This arm keeps a water hose away from a panel-washing robot as it turns, and swings all round above it with the hose inside its outer half. Measured from the swivel's axis, the arm joins an aluminium sleeve 52 mm in diameter and 57 high, must reach past a corner 668 mm out, and ends in a plastic bush with a 29.8 mm spigot 15 mm long and a 3 mm pin hole 8 mm in, on its underside. The 14 mm hose leaves the swivel 42 mm over the arm's centre line and comes down into it about 370 mm out, at some 23 degrees. A snagged hose pulls the end down with 100 N; 200 arms a year stand in sun and spray.

I use stock 6063 tube of 35 × 2.5 mm: its 30 mm bore takes the bush, it fits within the sleeve's height, and the alloy welds well. It ends 686 mm from the axis, 18 mm beyond the corner that it must clear.

The load acts about 671 mm out. At the weld that gives 100 × 645 = 64.5 N m, or 33 MPa, about half of what 6063 keeps beside a weld.

The hose enters through a slot in the top, 64 × 20 mm, centred 367 mm out. At 23 degrees the hose needs about 41 mm of length, and the rest lets it bend gently. The slot weakens the tube, but the moment is only half as large there, and its edge also sees about 33 MPa.

The root is coped to the sleeve for welding, and a 3 mm hole underneath takes the bush's pin.

The model, in CadQuery:

```python
"""Boom tube. Along x from the swivel's axis; its root is coped to the sleeve."""

import cadquery as cq

SLEEVE_D = 52
BOOM_D = 35
BOOM_WALL = 2.5
BOOM_L = 686
HOSE_SLOT_AT, HOSE_SLOT = 367, (64, 20)
BUSH_PIN = 3
BUSH_PIN_AT = 8

tube = (
    cq.Workplane("YZ")
    .circle(BOOM_D / 2)
    .circle(BOOM_D / 2 - BOOM_WALL)
    .extrude(BOOM_L)
)
sleeve = cq.Workplane("XY").circle(SLEEVE_D / 2).extrude(BOOM_D, both=True)
hose_slot = (
    cq.Workplane("XY")
    .center(HOSE_SLOT_AT, 0)
    .slot2D(*HOSE_SLOT)
    .extrude(BOOM_D)
)
bush_pin = (
    cq.Workplane("XY", origin=(BOOM_L - BUSH_PIN_AT, 0, -BOOM_D / 2))
    .circle(BUSH_PIN / 2)
    .extrude(2 * BOOM_WALL)
)

result = tube.cut(sleeve).cut(hose_slot).cut(bush_pin)
```
